- The magnetic and mechanical core between a servo motor's shaft and its magnets. Zero is its front end, which stops on a 40 mm shaft collar.
- Shaft: ground to 36.05 from 2 to 14 and to 32.05 from 110 to 122; 34 in between. The core goes on from the rear.
- Magnets: eight poles, each 38 degrees wide, inside radius 29, covering 6 to 116, glued.
- A balance ring at each end, 6 wide, bore 47.91, pressed on.
- Peak torque 30 N m, 1,500 rpm, with frequent reversals.
- Volume: 10,000 a year.

The magnets turn with the core, so their field in it hardly changes and there is no need for thin sheets. A solid ring of C45, turned from tube, is cheaper and stiffer.

It grips on two short lands of different size. The bore is 36 up to 108 and narrows to 32 for the last 12 mm. The shaft's rear seat slips freely through the wide part, so both lands start to grip almost together and the press works over only some 13 mm instead of 122. With 0.05 of interference and a friction of 0.12, the front land alone holds over 200 N m.

The outside is 58. The wall of 11 mm carries half a pole's flux, which enters over 9.6 mm of surface (19 degrees at radius 29), so the steel sees about seven eighths of the field at the magnets' face.

A 48 mm spigot at each end takes a balance ring.

The model, in CadQuery:

```python
"""Rotor core. A spigot at each end carries a balance ring."""

import cadquery as cq

LEAD_IN = 0.5
SHEET_T = 0.5
SHEETS = 220
CORE_D = 58
CORE_SEATS = (36, 32)
LAND_L = 12
RING_T = 6
RING_SEAT = 48
STACK_L = SHEETS * SHEET_T

CORE_L = STACK_L + 2 * RING_T
CORE_STEP = CORE_L - LAND_L  # where the core's bore has narrowed to its rear land
CORE_CONE = (CORE_SEATS[0] - CORE_SEATS[1]) / 2

(wide, narrow), seat, c = [d / 2 for d in CORE_SEATS], RING_SEAT / 2, LEAD_IN
end = [(seat - c, 0), (seat, c), (seat, RING_T), (CORE_D / 2, RING_T)]
core = (
    cq.Workplane("XZ")
    .polyline([(wide, c), (wide + c, 0), *end, *[(r, CORE_L - z) for r, z in reversed(end)],
               (narrow + c, CORE_L), (narrow, CORE_L - c), (narrow, CORE_STEP), (wide, CORE_STEP - CORE_CONE)])
    .close()
    .revolve(360, (0, 0, 0), (0, 1, 0))
)

result = core
```
